Warm, moist air from a popcorn popper has to get from a stainless deck up to a fan under the cabinet's roof. Heights are from the deck's top face, on the fan's axis.

- The fan's underside is at 640 mm. Its frame is 92 mm square, its duct 88 mm across.
- The deck's air opening is 52 x 86 mm. It lies within 43 mm of the axis on every side.
- A wall stands 46.5 mm in front of the axis.
- The air flow is 31 l/s at 65 C, with some fine chaff.
- The fan should also draw a little air from the top of the cabinet.
- The deck slides in horizontally with this duct on it, after the fan is fitted.
- 120 a year.

A square duct suits both ends: it covers the deck's opening and matches the fan's frame. A round one that fits behind the wall would not cover the opening's corners.

I saw it from stainless tube, 88.9 mm square with a 1.2 mm wall. Half of that is 44.5 mm, which clears the wall by 2 mm. The bore is 86.5 mm square, so 31 l/s move at about 4.1 m/s. Stainless stands the moisture and can be welded straight to the deck.

The length is 637 mm. That leaves a 3 mm gap under the fan, which does two jobs: the duct passes below the fan as the deck slides in, and the fan draws cabinet air through it. Both ends are cut square, and there are no holes.

The part in CadQuery (millimetres):

```python
"""Flue."""

import cadquery as cq

SKIN = 1.52
TUBE_WALL = 1.6
TUBE_R = 3.5
BEAD_Z = 1636
ROOF_Z = BEAD_Z - SKIN
POST_TOP = ROOF_Z - SKIN
FLUE, FLUE_WALL, FLUE_GAP = 88.9, 1.2, 3  # through the gap under the fan it airs the cabinet too
MID_DECK_Z = 955
AXIAL_T = 38  # depth of the frame


def rounded_bar(plane, w, h, length, r):
    section = cq.Sketch().rect(w, h).vertices().fillet(r)
    return cq.Workplane(plane).placeSketch(section).extrude(length)


def tube(plane, w, h, length, wall=TUBE_WALL, r=TUBE_R):
    bore = rounded_bar(plane, w - 2 * wall, h - 2 * wall, length, r - wall)
    return rounded_bar(plane, w, h, length, r).cut(bore)


def flue_length():
    return POST_TOP - AXIAL_T - FLUE_GAP - MID_DECK_Z


result = tube("XY", FLUE, FLUE, flue_length(), FLUE_WALL)
```
